Wires enter a small aircraft's hull through an opening in its floor, and spray must not follow them.

- The opening is 10 x 20 mm with 3 mm corners. Take its centre as datum, with Y along the 20 mm side.
- Four places must be closed round the wires: a 2 mm lead at (-0.3, 4.6), another at (-0.3, -4.4), two 1.2 mm leads together at (-3.7, -4.9), and a 1.2 mm coaxial cable at (2.4, 6.4).
- The leads already carry plugs wider than themselves.
- The part lies on the floor's inner face. A bore in the floor begins 7.35 mm from the centre on the -X side. A circuit board hangs 7 mm above.
- It carries no load. Rain and spray come from below.
- 800 a year.

Soft sponge suits this, because it closes on wires that arrive at a slant and needs no tool. It is laser-cut from self-adhesive sheet, 1.5 mm thick, so it sticks straight to the floor.

The outline laps the opening by 2 mm all round, 14 x 24 mm in total. That puts its edge 7 mm from the centre, 0.35 mm short of the bore.

The holes for the 2 mm leads are 2 mm. The pair of thin leads shares one of 1.6 mm and stretches it. The coaxial cable's hole is 1 mm, so that the sponge grips the cable by 0.1 mm all round. A hole of 1.5 mm would leave 0.15 mm round it, and spray could creep in along the cable. Even so the seal is for spray, not for standing water. The plugs pass through a knife slit from hole to hole, made after cutting, which springs shut behind them.

The part in CadQuery (millimetres):

```python
"""Well seal. Closes a well, the opening in the floor, round the leads.

The origin lies on the floor's inner face, 10.3 mm from the opening's centre on the -X side; +Z points into the hull.
"""

import cadquery as cq

WELL = (10, 20)
WELL_X = 10.3
WELL_SEAL_LAP, WELL_SEAL_THICK = 2, 1.5
WELL_LEADS = ((2, 10, 4.6), (2, 10, -4.4), (1.6, 6.6, -4.9), (1, 12.7, 6.4))  # diameter of each hole for the leads, and its place from the origin

width, height = [side + 2 * WELL_SEAL_LAP for side in WELL]

seal = (
    cq.Workplane("XY", origin=(WELL_X, 0, 0))
    .rect(width, height)
    .extrude(WELL_SEAL_THICK)
    .edges("|Z")
    .fillet(3)
)
for d, x, y in WELL_LEADS:  # a knife slit from hole to hole lets the plugs through and closes again; it is left out
    seal = seal.cut(cq.Workplane("XY").center(x, y).circle(d / 2).extrude(WELL_SEAL_THICK))

result = seal
```
